A mower's front deck floats on two arms that swing about a fixed cross axle. One piece has to join the arms and turn on that axle.

All y from the machine's middle:
- Axle: 20 mm in diameter, held between two faces at y ±205.
- Plain bushes at both ends: 26 mm outside, 20 mm long, with a flange 2 mm thick that takes the side thrust.
- Arms: 8 mm steel plates, 50 mm deep, centred at y ±181.
- Chassis plates at y ±140 to ±145 have slots 38 mm wide, open to the front and round at the rear, through which the piece passes. It goes in from the front with the arms on it.
- Load: if one arm reaches its stop alone, it puts 288 N m of twist into the other. The bush on that side then carries up to 6.4 kN.
- Swing about 40 degrees, in mud and rain.
- Yearly need: 250.

The piece is a torsion tie with a bearing seat at each end, and standard tube gives both. I use 32 × 3 mm tube of S235, sawn to length, with the arms welded on.

Its 26 mm bore is already the bushes' size. Welding pulls the bore in just where the bushes sit, so the seats are drilled to size after the arms are on.

The length is 404.4 mm: 410 between the faces, less two 2 mm flanges and 0.8 mm of play at each end. With less play, grit and paint could jam the swing.

The 32 mm outside leaves 3 mm above, below and behind it in the 38 mm slots. In twist the section modulus is 3,630 mm³, so 288 N m gives 79 MPa, well within S235. Zinc plating protects the tube, because paint would fill the seats.

The part in OpenSCAD (millimetres):

```openscad
// Lift tube, drawn along z: z here is the machine's y, with 0 at its middle.

$fn = 96;

eps = 0.1;

PLATE_Y = 225;
TUBE_D = 32;
TUBE_WALL = 3;
LIFT_BLOCK_T = 20;
BUSH_FLANGE = 2;

LIFT_TUBE_L = 2 * (PLATE_Y - LIFT_BLOCK_T - BUSH_FLANGE - 0.8);

module round_tube(d, wall_t, length) {
    difference() {
        cylinder(d = d, h = length, center = true);
        cylinder(d = d - 2 * wall_t, h = length + 2 * eps, center = true);
    }
}

module lift_tube() {
    round_tube(TUBE_D, TUBE_WALL, LIFT_TUBE_L);
}

lift_tube();
```
